At the back of each wheel motor an encoder reads a small magnet in a round recess, 62 mm across, in a cap of 90 mm diameter; close that recess against water and dirt. The highest screw head inside lies 1.8 mm below the cap's face, and six M5 clearance holes on an 80 mm circle run through the cap to threads behind it. A spring's rod passes 46 mm from the motor's axis, and 160 covers are needed a year.

Nothing inside reaches the cap's face, so a flat disc is enough. It is 90 mm in diameter, flush with the cap, and stays 1 mm clear of the spring's rod.

I laser cut it from 1.5 mm 5052 and powder coat it. Aluminium is not magnetic, so it doesn't disturb the field that the encoder reads; a steel disc so close to the magnet could.

Six 5.5 mm holes on the 80 mm circle let the cap's own screws clamp the cover too, which saves a second set of threads. They sit near the middle of the 14 mm wide land, and their 9.5 mm button heads just stay within the edge. Liquid gasket on the land seals it, as there is no room for an O-ring groove in so thin a sheet.

The model, in CadQuery:

```python
"""Encoder cover."""

import cadquery as cq

HOUSING_D = 90
HOUSING_PCD = 80
COVER_T = 1.5
CLEAR = {2.5: 2.9, 3: 3.4, 4: 4.5, 5: 5.5, 6: 6.6, 8: 9}


def make_encoder_cover():
    return (
        cq.Workplane("XY")
        .circle(HOUSING_D / 2)
        .polarArray(HOUSING_PCD / 2, 30, 360, 6)
        .circle(CLEAR[5] / 2)
        .extrude(COVER_T)
    )


result = make_encoder_cover()
```
